An operator panel hangs from a gantry's beam by one steel stem. Its case is 2 mm sheet folded to a U and open at top and bottom. Please design the plate that closes these ends, if possible the same for both.

Inside, the case is 560 mm wide and 138 mm deep from the face to its rear edge. The two front corners have a 2 mm inside radius. The stem, a 100 × 60 mm tube with the 60 mm from front to back, is welded on top of the upper plate.

People steady themselves on the panel: assume a 500 N pull at its lower edge, 430 mm below the stem. Dust must stay out; the cables enter through the side of the case. We need 60 a year.

The pull puts 500 N × 0.43 m = 215 N m into the joint with the stem. Across the stem's 60 mm depth that is a pair of 3.6 kN forces on a flat plate. The end is therefore a separate 8 mm plate, sixteen times as strong in bending as the case's own 2 mm sheet (8² / 2²). It spreads the load to the thin walls through the weld along its edges.

It is laser cut from S235, 560 × 138 mm, to fill the opening and leave no gap for dust after welding. Corner radii of 3 mm clear the 2 mm radius inside the folds.

The lower end carries no stem and could be thinner. I use the same blank, so there is one part to cut and no wrong way round. There are no holes: the cables enter through the side of the case.

CAD program (CadQuery, mm):

```python
"""Panel end."""

import cadquery as cq

SHEET_T = 2
PANEL = (564, 430, 140)
PANEL_END_T = 8

size = (PANEL[0] - 2 * SHEET_T, PANEL[2] - SHEET_T, PANEL_END_T)
radius = 3

plate = cq.Workplane("XY").box(*size).edges("|Z").fillet(radius)

result = plate
```
